Wires and two 6 mm air hoses run through the hollow gear of a robot's forearm roll joint. The gear's input shaft spins round them at up to 2,800 rpm, and must never touch them.

All positions are in mm from the gear's output face, plus toward the forearm. The input shaft has a 21 mm bore from -57 to -6.5. The output hub, which turns slowly with the forearm, has a 20.1 mm bore from -3 to 8 and is the only thing to hold on to. The part goes in from the forearm side, by hand, when the gear is on the bench. The cables twist up to 200° each way and rub on whatever surrounds them, so leave them as much width as you can. Greased wires, no coolant. We build 1,500 joints a year.

A thin tube inside the spinning shaft separates the two. It is 20 mm outside and 18 mm inside: 0.5 mm clear of the shaft all round, with only 1 mm of wall taken from the cables.

It runs from -62 to 10, so it covers the shaft's whole length and stands 5 mm out of its far end, where the wires would otherwise meet a turning edge.

It holds itself in the hub. A 25 mm collar stops it on the forearm side, and a barb 0.5 mm high snaps out behind the hub with 0.1 mm of play. The barb sits in the gap between hub and shaft, and so clears the shaft's end.

The barb stands on three tongues, each 6 mm wide, and is milled away between them. A closed ring would have to shrink by 0.9 mm in diameter to pass the bore. So far from the tube's ends, that takes some 500 N by the usual formula for ring snaps (acetal at 1,300 MPa, friction 0.2), where a hand gives perhaps 150 N. Slits 0.5 mm wide free each tongue along both sides, from -6.1 to 5, and across its tip, from -6.1 to -5.6. Each tongue then bends in by the needed 0.5 mm or so under about 4 N. The barb's ramp rises 1 in 4, so all three take a push of some 3 x 4 x (0.2 + 0.25) = 5 N. The slits are too narrow for a wire, and end short of the spinning shaft.

Acetal also slides well against wires and hoses. The tube is turned, then milled, and tumbling rounds its ends. The slits' edges in the bore must come out just as round, since the cables rub across them. So the tumbling stones are 3 mm: small enough to run through the bore, and too big to stick in the slits. The model shows all these edges sharp.

The model, in FreeCAD:

```python
"""Forearm guide tube."""

import FreeCAD as App
import Part
from FreeCAD import Vector

FOREARM_ROOT = 184  # J3 to the forearm's root face
J4_MOTOR_X = 122
GUIDE_BARB = 0.5


class Guide:
    """A tube that keeps the harness off a fast hollow shaft. Its seat lies between a barb and a collar."""
    def __init__(self, d, wall, start, seat):
        self.d = d
        self.wall = wall
        self.start = start
        self.seat = seat

    def outside(self):
        """(r, z) points from the tip to the collar."""
        r, catch, collar = self.d / 2, self.seat[0] - 0.1, self.seat[1]
        return [(r - 0.3, self.start), (r, self.start + 0.3), (r, catch - 2.5), (r + GUIDE_BARB, catch - 0.5), (r + GUIDE_BARB, catch), (r, catch), (r, collar),
                (r + 2.5, collar), (r + 2.5, collar + 2)]


PLATE_T = 3
PULLEY_Z, PULLEY_FLANGE = PLATE_T + 1, 1  # from the motor's flange
DRIVEN_Z = PULLEY_Z + PULLEY_FLANGE  # a driven pulley has its flange at the belt's other edge
FOREARM_GUIDE_D, FOREARM_GUIDE_WALL = 20, 1
TONGUES, TONGUE_WIDE, TONGUE_ROOT, SLIT = 3, 6, 5, 0.5  # the barb stands on tongues that bend, so that the tube goes in by hand
BARB_ARC = 37  # degrees on each tongue; its ends lie in the slits, which trim them
J4_PULLEY_Z = J4_MOTOR_X + DRIVEN_Z - FOREARM_ROOT
FOREARM_GUIDE = Guide(FOREARM_GUIDE_D, FOREARM_GUIDE_WALL, J4_PULLEY_Z - 5, (-3, 8))
guide = FOREARM_GUIDE

points, bore = guide.outside(), guide.d / 2 - guide.wall
barb, root = points[2:5], guide.d / 2 - guide.wall / 2
tip, inner, outer = barb[0][1], TONGUE_WIDE / 2, TONGUE_WIDE / 2 + SLIT

ORIGIN, Z_AXIS = Vector(0, 0, 0), Vector(0, 0, 1)


def revolved(profile, angle):
    """Turn a closed profile of (r, z) points about Z, from the XZ plane."""
    corners = [Vector(r, 0, z) for r, z in profile]
    return Part.Face(Part.makePolygon(corners + corners[:1])).revolve(ORIGIN, Z_AXIS, angle)


# one tongue's piece of the barb
tooth = revolved([(root, tip), *barb, (root, barb[-1][1])], BARB_ARC)

# along both sides of a tongue and across its tip; tumbling rounds their edges, with stones that run through the bore
outline = [Vector(0, y, z) for y, z in [
    (-outer, TONGUE_ROOT), (-outer, tip - SLIT), (outer, tip - SLIT), (outer, TONGUE_ROOT),
    (inner, TONGUE_ROOT), (inner, tip), (-inner, tip), (-inner, TONGUE_ROOT)]]
slits = Part.Face(Part.makePolygon(outline + outline[:1])).extrude(Vector(guide.d, 0, 0))
slits = slits.makeFillet(0.2, [e for e in slits.Edges if abs(e.CenterOfMass.x - guide.d / 2) < 1e-3])

tube = revolved([(bore, guide.start), *points[:2], *points[6:], (bore, points[-1][1])], 360)  # without the barb
angles = [60 + i * 360 / TONGUES for i in range(TONGUES)]
tube = tube.fuse([tooth.rotated(ORIGIN, Z_AXIS, a - BARB_ARC / 2) for a in angles]).removeSplitter()
tube = tube.cut([slits.rotated(ORIGIN, Z_AXIS, a) for a in angles]).removeSplitter()

result = tube
Part.show(result)
```
